Please design the sheet for a servo motor's stator core: a bonded stack 100 mm long, 200 sheets to a motor, 80,000 a year.

The rotor has eight magnet poles, measures 68.4 mm over its band, and turns at 3,000 rpm. The winding is twelve coils, one round each tooth, of 22 turns with two 1.0 mm wires in hand, in slots lined with 0.3 mm paper. An aluminium housing with a 120 mm bore is shrunk over the stack and needs 0.18 mm of grip on the diameter. A 5 x 5 mm key between stack and housing, 3 mm deep in the stack, takes the peak torque of 28.65 Nm if the grip fades with heat.

80,000 a year justifies a progressive die. It cuts slots and notch first, then the bore, then the blank. Eight poles at 3,000 rpm mean 200 Hz, for which I accept varnished M400-50A, 0.5 mm thick.

The bore is 70 mm, for an air gap of 0.8 mm. The outside is 120.18 mm, for the shrink fit.

The twelve teeth have parallel sides 9 mm apart, so the flux density stays even along them. Each slot has about 213 mm² for 88 wires, or 69 mm² of copper: 32%, which leaves room for liner and needle. The mouth is 3 mm wide.

The ring behind the slots is 7.5 mm. It carries about half a tooth's flux each way, for which 4.5 mm matches the tooth. The key's notch takes 3 mm and sits behind a tooth, so even there 4.5 mm remains. At the peak the key pushes with 28.65 Nm / 60 mm, about 480 N, spread over the whole stack.

The part in CadQuery (millimetres):

```python
"""Stator lamination."""

from math import asin, cos, degrees, radians, sin
import cadquery as cq

SHRINK = 0.09  # on the radius of the stator: the aluminium housing grips it up to 150 C
STATOR_KEY = (5, 5, 99, 3, 2.3)  # key steel DIN 6880, with end play between the end insulators


def polar(radius, angle):
    return radius * cos(radians(angle)), radius * sin(radians(angle))


STATOR_R, STATOR_BORE_R, YOKE_R, TOOTH_TIP_R, TOOTH_W, SLOT_MOUTH, SLOTS = 60, 35, 52.5, 38, 9, 3, 12
LAMINATION_T = 0.5
STATOR_KEY_TURN = 45


def slot():
    """The stator slot on +x, between two parallel-sided teeth."""
    tip_angle = 180 / SLOTS - degrees(asin(TOOTH_W / 2 / TOOTH_TIP_R))
    yoke_angle = 180 / SLOTS - degrees(asin(TOOTH_W / 2 / YOKE_R))
    return (
        cq.Workplane("XY")
        .moveTo(*polar(TOOTH_TIP_R, -tip_angle))
        .lineTo(*polar(YOKE_R, -yoke_angle))
        .threePointArc((YOKE_R, 0), polar(YOKE_R, yoke_angle))
        .lineTo(*polar(TOOTH_TIP_R, tip_angle))
        .threePointArc((TOOTH_TIP_R, 0), polar(TOOTH_TIP_R, -tip_angle))
        .close()
        .extrude(LAMINATION_T)
    )


def toothed_ring(inner, outer):
    """The stator's twelve slots, open to the bore."""
    ring = cq.Workplane("XY").circle(outer).circle(inner).extrude(LAMINATION_T)
    for i in range(SLOTS):
        ring = ring.cut(slot().rotate((0, 0, 0), (0, 0, 1), i * 360 / SLOTS))
    return (
        ring.polarArray(TOOTH_TIP_R, 0, 360, SLOTS)
        .rect(2 * (TOOTH_TIP_R - STATOR_BORE_R + 1), SLOT_MOUTH)
        .cutThruAll()
    )


lamination = (
    toothed_ring(STATOR_BORE_R, STATOR_R + SHRINK)
    .polarArray(STATOR_R, STATOR_KEY_TURN, 360, 1)
    .rect(2 * STATOR_KEY[3], STATOR_KEY[0])
    .cutThruAll()
)

result = lamination
```
